The outer arm of a quadcopter swings down 90 degrees for transport. This is the moving half of its joint, for the arms that have their safety catch on the right, seen from the body. From the centre of the joint's face, x points outward, y left and z up.

- Fixed half: a flat face, 40.2 mm across, with a fork 8.1 mm wide. Two 1 mm washers go in the fork too.
- Hinge pin: 5 mm, level, at x = -7, z = -11.5.
- Collar: M42 x 1.5 inside; its rim reaches x = 9.
- Outer tube: 35 mm across, starting at x = 4. Its turn about its axis must be set, to keep the rotor upright.
- Catch: swings on an upright 2.5 mm pin at x = 20, y = -24.5. Its channel is 8.2 mm wide and rests at y = -28.2. A 4.5 mm spring stands at x = 32.5, y = -20.5.
- A cable plug of 18 x 8 mm passes through.
- Load: 85 N upward at x = 300. 400 a year.

Thread, tube seat and the face's rim are round, so the knuckle starts on the lathe, in 6061. Milling adds the rest, and clears the face around the tongue, which stands 13 mm out of it.

The M42 x 1.5 thread ends at x = 8.35. The tube is bonded 42 mm deep in a 39 mm sleeve, behind a 4 mm web with a 24 x 15 mm cable way. The bond carries the 25 N m. Two ears over a 1.2 mm slit, with an M3 screw, only steady the tube. A low pad underneath takes an M3 locating screw, which sets the tube's turn.

The tongue is 6 mm wide, which with its washers fills the fork. If the collar is left loose, the face's top rim and the pin share the moment over 31 mm: about 840 N, or 20 MPa beside the pin's hole.

On the right, an 8 mm lug steps down outward. Its first step, at 28.2 mm, stops the catch when shut; the next holds the pivot; the last, at 22.5 mm, has the spring's seat and stops the catch when open.

The model, in build123d:

```python
"""Mirrored knuckle."""

import functools
import math
from build123d import *

UP = (Align.CENTER, Align.CENTER, Align.MIN)
DOWN = (Align.CENTER, Align.CENTER, Align.MAX)
LEAD = 0.5  # lead-in of bores and spigots
GLUE = 0.1  # play of a bonded seat, on the diameter
PIN_PRESS = 0.02
CLEAR = {2.5: 2.9, 3: 3.4, 4: 4.5}
TUBE_D = 35
SLEEVE_D = 39
SOCKET_D = TUBE_D + GLUE
THREAD_D = 42
THREAD_RELIEF = 2.65
PIN_X = -7
PIN_Z = -11.5
PIN_D = 5
TONGUE_W = 6
TONGUE_R = 6
WAY, WAY_Z = (24, 15), 6.5  # cable way, which the arm's plug passes
KNUCKLE_L, KNUCKLE_WEB, EAR_X0 = 46, 4, 11
EAR_X1, EAR_W, EAR_TOP, EAR_FILLET, SLIT = 26, 12, 34, 4, 1.2
EAR_SCREW, SLIT_SAW, SLIT_X, SLIT_Z = (19, 27.5), 50, 23, 42  # this screw only steadies the tube; the bond carries the load
LOCATOR_X = 18
LOCATOR_SEAT, LOCATOR_FLANK = 21, 35  # a low pad under the sleeve gives the tube's locating screw its thread
LUG_W = 8
LUG_STEPS = [(15, 28.2), (24, 27), (41, 22.5)]  # each step's end and height: rest, pivot, spring seat
CATCH_X, CATCH_Y, CATCH_PIN_D = 20, 24.5, 2.5
SPRING_X = 32.5
SPRING_SEAT = 5
SPRING_Y0 = 20.5


def half_section(points, axis="Z"):
    """A turned outline of (along, diameter) points, ready to revolve about that axis."""
    with BuildSketch(Plane.XZ) as sketch:
        Polygon(*[(d / 2, a) if axis == "Z" else (a, d / 2) for a, d in points], align=None)
    return sketch.sketch


def facing(origin, way):
    """A place whose z points that way."""
    return Plane(origin, z_dir=way).location


def knuckle_turned():
    """The moving half without its tongue, ears and lug: outside, then bore."""
    relief = EAR_X0 - THREAD_RELIEF
    return ([(0, THREAD_D - 2), (1, THREAD_D), (relief, THREAD_D), (relief, SLEEVE_D), (KNUCKLE_L - 0.7, SLEEVE_D), (KNUCKLE_L, SLEEVE_D - 1.4)],
            [(KNUCKLE_L, SOCKET_D + 2 * LEAD), (KNUCKLE_L - LEAD, SOCKET_D), (KNUCKLE_WEB, SOCKET_D), (KNUCKLE_WEB, 0)])


def boss_on_sleeve(width, height, turn, corner=0):
    """The sleeve's section with a boss blended onto it, which stands up along z when turn is 0."""
    with BuildSketch() as section:
        Circle(SLEEVE_D / 2)
        Rectangle(width, height, align=(Align.CENTER, Align.MIN))
        fillet([v for v in section.vertices() if abs(abs(v.X) - width / 2) < 0.01 and v.Y < height - 0.01], EAR_FILLET)
        if corner:
            fillet(section.vertices().group_by(Axis.Y)[-1], corner)
    return Rot(0, 0, turn) * section.sketch


def locator_pad():
    """The section of the pad under a sleeve; its flanks run out tangent."""
    flank, radius = math.radians(LOCATOR_FLANK), SLEEVE_D / 2
    half = [(radius * math.sin(flank), -radius * math.cos(flank)), ((radius - LOCATOR_SEAT * math.cos(flank)) / math.sin(flank), -LOCATOR_SEAT)]
    with BuildSketch() as section:
        Polygon(*[(-y, z) for y, z in half], *half[::-1], align=None)
    return section.sketch


@functools.cache
def make_knuckle():
    outside, bore = knuckle_turned()
    with BuildPart() as knuckle:
        revolve(half_section([(0, 0), *outside, (KNUCKLE_L, 0)], "X"), Axis.X)
        extrude(Plane.YZ.offset(EAR_X0) * boss_on_sleeve(EAR_W, EAR_TOP, 0, 4), EAR_X1 - EAR_X0)
        extrude(Plane.YZ.offset(EAR_X0) * locator_pad(), EAR_X1 - EAR_X0)
        for end, height in LUG_STEPS:
            extrude(Plane.YZ.offset(EAR_X0) * boss_on_sleeve(LUG_W, height, -90), end - EAR_X0)
        revolve(half_section([*bore, (KNUCKLE_L, 0)], "X"), Axis.X, mode=Mode.SUBTRACT)
        with BuildSketch(Plane.YZ):
            with Locations((0, WAY_Z)):
                SlotOverall(*WAY)
        extrude(amount=KNUCKLE_WEB, mode=Mode.SUBTRACT)
        chamfer(knuckle.faces().sort_by(Axis.X)[0].inner_wires()[0].edges(), 2 * LEAD)
        with BuildSketch(Plane.XZ):
            with Locations((PIN_X, PIN_Z)):
                Circle(TONGUE_R)
                Rectangle(-PIN_X, 2 * TONGUE_R, align=(Align.MIN, Align.CENTER))
                Circle(PIN_D / 2, mode=Mode.SUBTRACT)
        extrude(amount=TONGUE_W / 2, both=True)
        with BuildSketch(Plane.XZ):
            with Locations((SLIT_X, SLIT_Z)):
                Circle(SLIT_SAW / 2)
                Rectangle(KNUCKLE_L, SLIT_SAW, align=(Align.MIN, Align.CENTER))
        extrude(amount=SLIT / 2, both=True, mode=Mode.SUBTRACT)
        with Locations(facing((EAR_SCREW[0], 0, EAR_SCREW[1]), (0, -1, 0))):
            Cylinder(1.5, EAR_W, align=UP, mode=Mode.SUBTRACT)
            Cylinder(CLEAR[3] / 2, EAR_W, align=DOWN, mode=Mode.SUBTRACT)
        with Locations(facing((LOCATOR_X, 0, -LOCATOR_SEAT), (0, 0, -1))):
            Cylinder(1.5, 5, align=DOWN, mode=Mode.SUBTRACT)
        with Locations((CATCH_X, CATCH_Y, 0)):
            Cylinder((CATCH_PIN_D - PIN_PRESS) / 2, 2 * LUG_W, mode=Mode.SUBTRACT)
        with Locations(facing((SPRING_X, SPRING_Y0, 0), (0, 1, 0))):
            Cylinder(SPRING_SEAT / 2, 4, align=UP, mode=Mode.SUBTRACT)
    return knuckle.part


with BuildPart() as knuckle:
    add(mirror(make_knuckle(), Plane.XZ, mode=Mode.PRIVATE))

result = knuckle.part
```
